- The deck closes the front of a pool robot's top and is where a person lifts the machine: 170 N upward at x 135, robot full of water.
- Datum: floor z 0, middle plane y 0, x forward.
- Shell opening: front end x 151, half width 126. Its rim falls forward from z 221.5 at x 0 by 0.107 per mm. A ledge 6 wide lies 3.5 under the rim; from it hangs a collar 2.5 thick, its foot 22 under the rim.
- Shell bosses for 3.5 mm screws: x 42, y ±109, top z 204.5.
- Lid: front edge x 51.8, with a tongue to x 72.5. Two latch hooks at y ±38, 6 wide, reach down to z 202; their barbs point aft, with the catching face at z 207.2, and swing 6.4 forward to release.
- A water duct, 25 x 92, passes down at x 27 to 52. Its shelf for the latch lies over the deck, underside z 211.
- Pump manifold, under the duct: two fins at y ±18, x 57 to 71, top z 207.3. The deck holds them down.
- Cable: 9 mm, plug already on, in a grommet with a 22 mm neck at x 80, y 107, z 215.
- Sun and pool water; 40,000 a year.

Lifting decides the shape. A pocket about 160 mm wide and 33 to 47 mm deep takes the fingers of one hand, and its front wall receives the pull. The walls lean outward by 5° to leave the mould, so a plain front wall would hook the fingers only once the nose tips up, and even then would not hold safely. With the centre of mass near x 0, z 100 (an estimate) and the fingertips at x 132, z 190, the hanging robot pulls atan(90 / 132) = 34° above the deck's x axis, which is 39° off square to the wall. That needs a friction of tan 39° = 0.8, too much to ask of wet fingers on smooth ASA. So a lip near the top of the front wall reaches 10 mm aft over the fingertips. It takes the pull along the wall, 170 x sin 39° = 107 N, without friction, and it also holds while the robot is still level. It leaves 22 mm to enter by at the middle, and 27 mm of height under it. Its edge is round, and it is 3 mm thick: all 170 N at the edge, spread over the 80 mm of four fingers, bend it with 170 x 10 / (80 x 3² / 6) = 14 MPa, where ASA bears about 40. Six ribs run from that wall and reach under the foot of the shell's collar. Each carries 170 / 6 = 28 N if they share evenly. The deck is lowered and slid 5 mm forward to engage them, so the two screws only keep it from sliding back and its rear from lifting.

It is moulded in ASA, 2.5 mm thick, because it lies in the sun. One slide from the front forms the ribs' open jaws. Another, inside the pocket, forms the lip's underside: once the core behind it has left, it moves 11 mm aft and lifts out.

A sunken shelf at z 210 lies under the lid's edge. The latch's barbs catch under it, 0.3 mm below its lower face, and wells round the hooks, open only aft for the barbs, keep most of the pool out of the suction space.

The cable has its plug on and is laid in from the side, so the grommet's seat opens to the deck's edge through a slot 25 mm wide. A separate insert closes it.

The part in build123d (millimetres):

```python
"""Deck."""

import functools
import math
from build123d import *

WALL = 2.5
CLEAR = {2.9: 3.2, 3.5: 3.8, 4.2: 4.5}
LEFT, RIGHT = 1, -1
SIDES = (RIGHT, LEFT)
ROW_MID, TOP_Z, TOP_SLOPE = 20, 221.5, 0.107
OPENING = (-118, 151, 126, 7, 2.3, 2.2, 5.8)
LEDGE_DOWN = 3.5
LEDGE_W = 6
COLLAR_DOWN = 22
CROWN = [(162, -1.5, 100, 0), (144, 1.5, 100, 0), (126, 5, 116, 0), (108, 9.5, 122, 0), (90, 14.5, 125, 0), (72, 19, 127, 0),
         (54, 22, 127, 0), (36, 22.5, 127, 0), (18, 21, 127, 1.5), (0, 18, 127, 4), (-18, 15.5, 126, 5.5), (-36, 13, 123, 6.5),
         (-54, 11, 120, 8), (-72, 9, 116, 13.5), (-90, 6.5, 108, 17.5), (-108, 3, 96, 15.5), (-126, -1, 90, 10)]
SPINE_HALF, SPINE_FLANK = 43, 15
CROWN_Y = (9, 18, 26, 31, 34, 36.5, 39, 41.5, 44, 46.5, 49, 52, 56, 62, 72, 86, 104, 122, 140)
SEAM_X, TONGUE_X, SHELF_Z, DECK_REAR, POCKET_Z = 52.5, 72.5, 210, 33, 177
DECK_SCREW = (42, 109)
DECK_SCREW_Z = 207
GROMMET_AT = (80, 107)
GROMMET_Z = 215
GROMMET_D, INSERT_HALF, INSERT_TAB_Z = 22, 12.5, 207.6
LIFT_RIBS, LIFT_REACH = (12, 36, 60), 5  # they lead from the carrying pocket under the shell's collar
MOUTH = (27, 52, -46, 46)
LATCH = (71, 226)
HOOK_Y = 38
POCKET_AXIS_X = -198.6  # the pocket's front wall curves about an upright axis here
GRIP_X, GRIP_REACH, GRIP_Z, GRIP_T = 124, 10, 207, 3  # the lip in the pocket: its edge, reach, top and thickness


def tan(degrees):
    return math.tan(math.radians(degrees))


def polar(r, degrees, about=(0, 0)):
    return about[0] + r * math.cos(math.radians(degrees)), about[1] + r * math.sin(math.radians(degrees))


def rect(x0, x1, y0, y1, r=0):
    return [(x0, y0, r), (x1, y0, r), (x1, y1, r), (x0, y1, r)]


def mirrored(half):
    """Corners on both sides of y = 0 from those of one side."""
    return half + [(x, -y, *r) for x, y, *r in reversed(half) if y]


def outline(corners, inset=0, z=0):
    """A closed line through corners (x, y, radius), moved in by inset."""
    if sum(a[0] * b[1] - b[0] * a[1] for a, b in zip(corners, corners[1:] + corners[:1])) < 0:
        corners = corners[::-1]
    points, ends = [Vector(c[0], c[1], z) for c in corners], []
    for k, p in enumerate(points):
        a, b = (p - points[k - 1]).normalized(), (points[(k + 1) % len(points)] - p).normalized()
        turn = math.atan2(a.cross(b).Z, a.dot(b))
        p = p + Vector(0, 0, 1).cross(a + b) * (inset / (1 + a.dot(b)))
        r = max(corners[k][2] - math.copysign(1, turn) * inset, 0.3) if any(corners[k][2:]) else 0
        reach = r * math.tan(abs(turn) / 2)
        ends.append((p - a * reach, p + (b - a).normalized() * r * (1 / math.cos(turn / 2) - 1), p + b * reach, r))
    edges = []
    for here, after in zip(ends, ends[1:] + ends[:1]):
        edges += [Edge.make_three_point_arc(*here[:3])] if here[3] else []
        edges.append(Edge.make_line(here[2], after[0]))
    return Wire(edges)


def pad(corners, z0, z1, draft=1, inset=0):
    """The outline at z0, carried to z1 and narrowing by the draft on the way (a negative draft widens it)."""
    if not draft:
        return Solid.extrude(Face(outline(corners, inset, z0)), (0, 0, z1 - z0))
    return Solid.make_loft([outline(corners, inset, z0), outline(corners, inset + abs(z1 - z0) * tan(draft), z1)], ruled=True)


def across(corners, y0, y1, inset=0):
    """An outline in x and z, carried from y0 to y1."""
    return Solid.extrude(Face(Plane.XZ.offset(-y0) * outline(corners, inset)), (0, y1 - y0, 0))


def rod(d, a, b, draft=0):
    """A round boss or hole of diameter d at a, narrowing by the draft toward b."""
    way = Vector(b) - Vector(a)
    plane = Plane(a, z_dir=way)
    return Solid.make_cone(d / 2, d / 2 - way.length * tan(draft), way.length, plane) if draft else Solid.make_cylinder(d / 2, way.length, plane)


def post(d, at, z0, z1, draft=0):
    return rod(d, (*at, z0), (*at, z1), draft)


def pairs(points):
    return [(x, side * y) for x, y in points for side in SIDES]


def cut(*tools):
    add(list(tools), mode=Mode.SUBTRACT)


def keep(tool):
    add(tool, mode=Mode.INTERSECT)


def rim_z(x):
    return TOP_Z - TOP_SLOPE * x


def rim_x(y):
    """The front of the top opening."""
    _, front, half, p, q, *_ = OPENING
    return ROW_MID + (front - ROW_MID) * (1 - abs(y / half) ** q) ** (1 / p)


def ease(t):
    t = min(max(t, 0), 1)
    return t * t * (3 - 2 * t)


def plan(row, inset, height, count):
    """Points round the body, moved in by inset; height gives z from x."""
    x0, x1, half, *powers = row
    points = []
    for k in range(count):
        c, s = polar(1, 180 + 360 * k / count)
        (p, q), length = (powers[:2], x1 - ROW_MID) if c > 0 else (powers[2:], ROW_MID - x0)
        low, high = 0.9, 1.5
        for _ in range(40):
            m = (low + high) / 2
            low, high = (low, m) if abs(m * c) ** p + abs(m * s) ** q > 1 else (m, high)
        points.append(Vector(ROW_MID + length * m * c, half * m * s))
    points = [p + Vector(0, 0, 1).cross(points[(k + 1) % count] - points[k - 1]).normalized() * inset for k, p in enumerate(points)]
    return [Vector(p.X, p.Y, height(p.X)) for p in points]


def ring(points, arcs=1):
    """A closed, smooth line through the points, in so many arcs."""
    line = Edge.make_spline(points, periodic=True, parameters=list(range(len(points) + 1)))
    joint = lambda k: Vector(line.geom_adaptor().Value(len(points) * k / arcs)) if 0 < k < arcs else k // arcs
    return Wire([line] if arcs == 1 else [line.trim(joint(k), joint(k + 1)) for k in range(arcs)])


@functools.cache
def opening(inset, start, end, draft=1):
    """The top opening, moved in by inset, from start to end over the sloping rim, narrowing by the draft."""
    ends = ((inset, start), (inset + abs(end - start) * tan(draft), end))
    return Solid.make_loft([ring(plan(OPENING, less, lambda x: rim_z(x) + rise, 56), 14) for less, rise in ends], ruled=True)


@functools.cache
def crown(depth=0):
    """All that lies under the top of deck and lid, deeper than depth."""
    sections, spots = [], [*(-y for y in reversed(CROWN_Y)), 0, *CROWN_Y]
    for x, rise, half, spine in CROWN:
        points = []
        for y in spots:
            flank = ease((SPINE_HALF - 0.45 * depth - abs(y)) / SPINE_FLANK + 0.5)
            points.append((x, y, rim_z(x) + rise * (1 - (y / half) ** 2) + spine * flank - depth))
        foot = [points[-1], (x, 140, 150), (x, -140, 150), points[0]]
        sections.append(Wire([Edge.make_spline(points, parameters=spots), *map(Edge.make_line, foot, foot[1:])]))
    return Solid.make_loft(sections)


def deck_well(grow=0):
    """The sunken part of the deck, under the lid's front edge, its tongue and the latch."""
    half = [(15, 135), (SEAM_X, 135), (SEAM_X, 57, 8), (TONGUE_X, 46.5, 12), (118, 44)]
    return pad(mirrored(half), SHELF_Z - grow, 245, -1, -grow)


def deck_pocket(grow=0):
    """The pocket by which the robot is carried."""
    half = [(110, 0, 110), (95, 46, 60), (89, 81, 6), (122, 81, 12), (137, 0, 330)]
    return pad(mirrored(half), POCKET_Z - grow, 232, -5, -grow)


def pocket_lip():
    """It keeps the fingers from slipping up the pocket's front wall; its underside rises aft to free the slide."""
    axis, root, foot = Axis((POCKET_AXIS_X, 0, 0), (0, 0, 1)), GRIP_X + GRIP_REACH + WALL / 2, GRIP_Z - GRIP_T
    side = [(GRIP_X, GRIP_Z, 1.2), (GRIP_X, foot, 1.2), (root, foot - 0.3), (root, GRIP_Z)]
    section = Face(Plane.XZ * outline(side)).rotate(axis, -13)
    return Solid.revolve(section, 26, axis) & pad(mirrored([(115, 55), (140, 80)]), foot - 1, GRIP_Z + 1)


def grommet_seat(grow=0):
    return post(31.5 + 2 * grow, GROMMET_AT, GROMMET_Z - grow, GROMMET_Z + 15, -5)


def cable_slot(grow=0):
    """The cable is laid in from the deck's edge, with its plug on."""
    x, y = GROMMET_AT
    return pad(rect(x - INSERT_HALF, x + INSERT_HALF, y, 140), INSERT_TAB_Z - 5, 230, 0.6, -grow)


@functools.cache
def deck_skin():
    """The crown with its rim and the grommet's seat, which deck and insert share."""
    with BuildPart(mode=Mode.PRIVATE) as skin:
        add(opening(0.5, -LEDGE_DOWN, 40) & crown())
        cut(opening(0.5 + WALL, -LEDGE_DOWN - 5, 40) & crown(WALL))
        keep(pad(rect(SEAM_X - 1, 160, -140, 140), 150, 260, 0))
        add(post(31, GROMMET_AT, GROMMET_Z - WALL, GROMMET_Z))
        add(grommet_seat(1.5) & crown(WALL / 2) & opening(2, -10, 40))
        cut(grommet_seat())
    return skin.part


def collar_gaps(grow=0):
    """The jaws of the lifting ribs, which the shell's collar enters."""
    gaps = []
    for y in (side * y for y in LIFT_RIBS for side in SIDES):
        x = rim_x(y) - LEDGE_W - 1
        low, high = rim_z(x + WALL) - COLLAR_DOWN - 0.2, rim_z(x) - LEDGE_DOWN + 0.2
        gaps.append(across([(x, low), (x + 60, low - 60 * TOP_SLOPE), (x + 60, high + 1), (x, high)], y - 2, y + 2, -grow))
    return gaps


def hook_slots(grow=0):
    """Blind wells for the latch's hooks; their barbs catch under the rear edge."""
    return [pad(rect(LATCH[0] + 3.2, LATCH[0] + 17 + grow, y - 3.4 - grow, y + 3.4 + grow), SHELF_Z - 8.7 - grow, SHELF_Z + 1, -0.6) for y in (-HOOK_Y, HOOK_Y)]


x, y = GROMMET_AT
with BuildPart() as deck:
    add(deck_skin())
    # the shelf under the lid reaches the shell's collar, and the wall before it the rim
    add(deck_well(WALL) & pad(rect(DECK_REAR, 125, -140, 140), 150, 250, 0) & (opening(LEDGE_W + 0.2, 0, -14) + opening(1.5, -LEDGE_DOWN, 40)) & crown(WALL / 2))
    add(deck_pocket(WALL) & crown(WALL / 2))
    # six ribs carry the robot from the pocket's front wall
    for at in (side * at for at in LIFT_RIBS for side in SIDES):
        front = rim_x(at) - LEDGE_W + LIFT_REACH - 0.5
        add(pad(rect(120, front, at - 1.2, at + 1.2), 210, POCKET_Z - WALL, 0.55) & crown(WALL / 2))
    cut(deck_well(), deck_pocket())
    top = max((face for face in deck.faces().filter_by(GeomType.BSPLINE) if face.normal_at().Z > 0.5), key=lambda face: face.area)
    fillet([edge for edge in top.edges() if abs((edge @ 0.5).X - SEAM_X) < 1.3 or SEAM_X < (edge @ 0.5).X < 140 and abs((edge @ 0.5).Y) < 90], 2)
    add(pocket_lip())
    cut(*collar_gaps())
    add(pad(rect(x - INSERT_HALF - 2, x + INSERT_HALF + 2, y + 4, y + 11.5), INSERT_TAB_Z + 0.2, GROMMET_Z - 1, -0.6) & crown(WALL / 2))
    cut(post(GROMMET_D, GROMMET_AT, 205, 230), cable_slot(), pad(rect(20, MOUTH[1] + 1.5, MOUTH[2] - 2, MOUTH[3] + 2, 10), 200, SHELF_Z + 1, 0))
    add(pad(rect(MOUTH[1] + 6, LATCH[0] + 3, -24, 24, 2), SHELF_Z - 1, SHELF_Z + 0.7, 20))
    add([post(12.4, at, SHELF_Z - 1, DECK_SCREW_Z - WALL, 1) for at in pairs([DECK_SCREW])])
    cut(*(post(8, at, SHELF_Z, DECK_SCREW_Z, 1) for at in pairs([DECK_SCREW])), *(post(CLEAR[3.5], at, 200, 215) for at in pairs([DECK_SCREW])))
    add([pad(rect(LATCH[0] + 3.3, LATCH[0] + 19.2, at - 5.6, at + 5.6), SHELF_Z - 1, SHELF_Z - 10.7, 0.6) for at in (-HOOK_Y, HOOK_Y)])
    cut(*hook_slots())

result = deck.part
```
